One finger releases the handle of a drive caddy by pushing this piece in, with 12 N at most. It works in a window, 11.4 wide and 11.0 high, in a plastic front; the datum is the window's centre on the front's rear face, and the outer rim stands 2.2 forward. Behind is a room at least 13.1 high with slots at least 2.3 wide in its floor and ceiling, centred 4.1 left and reaching at least 8.2 from the centre. The front slopes back at the top, so the ceiling's slot reaches only 6.4 at the datum's face, and 8.2 from 0.8 behind it. An acetal slider in that room must be driven 2.6 to the left. Its 45 degree ramp passes through the point 3.6 right and 3.8 back, going back towards the right, and left of that point it has a flat stop 3.8 back. A spring pushes the slider to the right with 1.4 to 3.2 N. Plastics are to be V-0, and 300,000 pieces are made a year.

I mould it in PC-ABS V0, which meets the flame class and slides well on acetal, being a different plastic.

The cap is 11 x 10.6, with 0.2 of play all round, and stands 1.0 proud of the rim, with a shallow dish for the fingertip. Shoulders 1.2 thick reach 1.1 above and below the cap and trap it behind the window. The slider's spring holds them against the front.

On the right the skirt runs back and ends in a 45 degree ramp, so each millimetre of push moves the slider a millimetre. After 2.6 the back of the shoulders meets the slider's stop.

The ramp also pushes the button sideways. Two legs, reaching 12 back from the datum, run in the slots in floor and ceiling and take that force, so the cap doesn't tilt and jam. The inside is hollow, with side walls of 1.2 and a face of 1.8, or 1.3 under the dish, so that it cools fairly evenly.

The part in CadQuery (millimetres):

```python
"""Button. The brief's datum lies at x = -39.8, y = -21.8, z = 11.2; x runs to the right, y back and z up.
The bezel is the plastic front, and the catch is the slider."""

from math import radians, tan
import cadquery as cq

HEIGHT = 25.5
DRAFT = 0.6
WALL = 1.5
FACE_Y = -23.3
INNER_Y = FACE_Y + WALL
BUTTON_X, BUTTON_Z, BUTTON, BUTTON_Y = -39.8, 11.2, (11, 10.6), -25
DISH_R = 5
DISH_DEPTH = 0.5
BUTTON_WALL = 1.2
GUIDE_X, GUIDE_Z, GUIDE, GUIDE_L = -43.9, 6.2, (2, 3.8), 12
SHOULDER_Y = INNER_Y + BUTTON_WALL
RAMP, RAMP_X = tan(radians(45)), -38.8  # the ramp's slope to the button's travel, and where it leaves the shoulders
CATCH_H = 12.8


def drawn(x, z, width, height, y0, y1, radius):
    """A moulded feature with an outline in x and z, which narrows from y0 to y1."""
    outline = cq.Sketch().rect(width, height).vertices().fillet(radius)
    return cq.Workplane("XZ", origin=(x, y0, z)).placeSketch(outline).extrude(y0 - y1, taper=DRAFT)


def button_hollow():
    width, height = BUTTON[0] - 2 * BUTTON_WALL, BUTTON[1] - 2 * BUTTON_WALL
    hollow = drawn(BUTTON_X, BUTTON_Z, width, height, -14, BUTTON_Y + 1.8, 0.7)
    return hollow.faces("<Y").edges().fillet(0.4)


def behind_shoulders():
    """The room behind the button's shoulders, which opens at 45 degrees above and below."""
    low, high = BUTTON_Z - CATCH_H / 2, BUTTON_Z + CATCH_H / 2
    return (
        cq.Workplane("YZ", origin=(-100, 0, 0))
        .polyline([(INNER_Y, low), (INNER_Y + 40, low - 40), (INNER_Y + 40, high + 40), (INNER_Y, high)])
        .close()
        .extrude(100)
    )


def on_ramp(x):
    return x, SHOULDER_Y + (x - RAMP_X) / RAMP


right = BUTTON_X + BUTTON[0] / 2
button = drawn(BUTTON_X, BUTTON_Z, *BUTTON, INNER_Y, BUTTON_Y, 1).faces("<Y").edges().fillet(0.4)
dish = cq.Workplane("XY", origin=(BUTTON_X, BUTTON_Y + DISH_DEPTH - DISH_R, BUTTON_Z)).sphere(DISH_R)
button = button.cut(dish)

# Shoulders trap it in the bezel; its skirt ends in the ramp that drives the catch
button = button.union(drawn(BUTTON_X, BUTTON_Z, BUTTON[0], CATCH_H, INNER_Y, SHOULDER_Y, 0.4))
wedge = (
    cq.Workplane("XY")
    .polyline([on_ramp(RAMP_X), (right, SHOULDER_Y), (right, on_ramp(right - 0.8)[1]), on_ramp(right - 0.8)])
    .close()
    .extrude(HEIGHT)
)
skirt = drawn(BUTTON_X, BUTTON_Z, *BUTTON, INNER_Y, -14, 1).intersect(wedge)
button = button.union(skirt).cut(button_hollow())

# Two legs run in the bezel's slots and take the ramp's side force
for side in (-1, 1):
    leg = drawn(GUIDE_X, BUTTON_Z + side * GUIDE_Z, *GUIDE, INNER_Y, INNER_Y + GUIDE_L, 0.4)
    button = button.union(leg.intersect(behind_shoulders()))

result = button
```
